A ball screw's 10 mm end must turn with a stepper's 6.35 mm shaft, without slip or play, at 1,200 rpm and up to 1.2 N m either way. Measured from the shoulder behind the screw's end, the 10 mm part runs from 0 to 15 mm and the motor's shaft starts at 26.4 mm, with a flat 0.5 mm deep along its first 15 mm. The motor's pilot face is at 45.4 mm. A plate with a 38.2 mm bore starts at 37 mm, so hand tools reach the coupling from the side only before that. The motor's 38.1 mm pilot can shift in that bore until the motor's screws are tight. The motor must come off without disturbing the screw, and its axial place is set when the joint is made. One goes into each of 1,000 slides a year.

Reversing without play and a free axial setting both point to a rigid clamp, with no key or grub screw. A rigid clamp takes up no misalignment, so it is tightened before the motor's screws, while the motor can still shift sideways on to the screw's axis. It is turned from 6061-T6, 25 mm in diameter and 40 long, with both bores cut in one chucking so that they share an axis. Placed 1.5 mm from the shoulder, it grips 13.5 mm of the screw and 15.1 mm of the motor's shaft.

One 1 mm slit runs the full length. A cross slit half way round the middle lets each half close on its own shaft, so the motor can be released alone. It is cut last, so that the body stays stiff for the other cuts.

Each half has two M3 screws, 8.2 mm off the axis, all short of the plate. To hold 1.2 N m at a friction of 0.15, the smaller bore needs 1.2 / (0.15 × 0.00635) = 1.3 kN of squeeze, which two M3 screws give. The shaft's flat is turned away from the slit, so that both jaws bear on the round. The screws' head pockets open outward for the key.

The part in CadQuery (millimetres):

```python
"""Coupling. The screw enters at z = 0; the long slit lies toward -y, the clamp screws come from +x."""

from math import radians, tan
import cadquery as cq

MOUTH = 0.3  # chamfer on both ends, at the bore and outside
DRILL_POINT = 140
CLEAR = {3: 3.4, 4: 4.5, 5: 5.5, 6: 6.4}
TAIL_D = 10
COUPLING_D = 25
COUPLING_L = 40
COUPLING_DEEP = 17  # of the screw's bore
SLIT_W = 1
CLAMP_Z = (4.5, 12, 24.5, 32)  # two screws a shaft, all clear of the motor plate
CLAMP_R = 8.2
CLAMP_SEAT = 3
CLAMP_POCKET_W = 6
MOTOR_SHAFT_D = 6.35


def point_of(d):
    """Height of a drill's point."""
    return d / 2 / tan(radians(DRILL_POINT / 2))


r, big, small = COUPLING_D / 2, TAIL_D / 2, MOTOR_SHAFT_D / 2
cone = point_of(TAIL_D) - point_of(MOTOR_SHAFT_D)
coupling = (
    cq.Workplane("XZ")
    .polyline([
        (big + MOUTH, 0),
        (r - MOUTH, 0),
        (r, MOUTH),
        (r, COUPLING_L - MOUTH),
        (r - MOUTH, COUPLING_L),
        (small + MOUTH, COUPLING_L),
        (small, COUPLING_L - MOUTH),
        (small, COUPLING_DEEP + cone),
        (big, COUPLING_DEEP),
        (big, MOUTH),
    ])
    .close()
    .revolve(360, (0, 0, 0), (0, 1, 0))
)
coupling = coupling.cut(
    cq.Workplane("XY", origin=(0, -r / 2, 0)).box(SLIT_W, r, COUPLING_L, centered=(True, True, False))
)
# the cross slit lets each half close on its own shaft
coupling = coupling.cut(
    cq.Workplane("XY", origin=(-r / 2, 0, COUPLING_L / 2)).box(r, COUPLING_D, SLIT_W)
)
# the heads' pockets open outward
coupling = coupling.cut(
    cq.Workplane("YZ", origin=(CLAMP_SEAT, 0, 0))
    .pushPoints([(-CLAMP_R - r / 2, z) for z in CLAMP_Z])
    .slot2D(r + CLAMP_POCKET_W, CLAMP_POCKET_W)
    .extrude(r)
)
coupling = (
    coupling.copyWorkplane(cq.Workplane("YZ", origin=(r, 0, 0)))
    .pushPoints([(-CLAMP_R, z) for z in CLAMP_Z])
    .cboreHole(3, CLEAR[3], r, COUPLING_D)
)

result = coupling
```
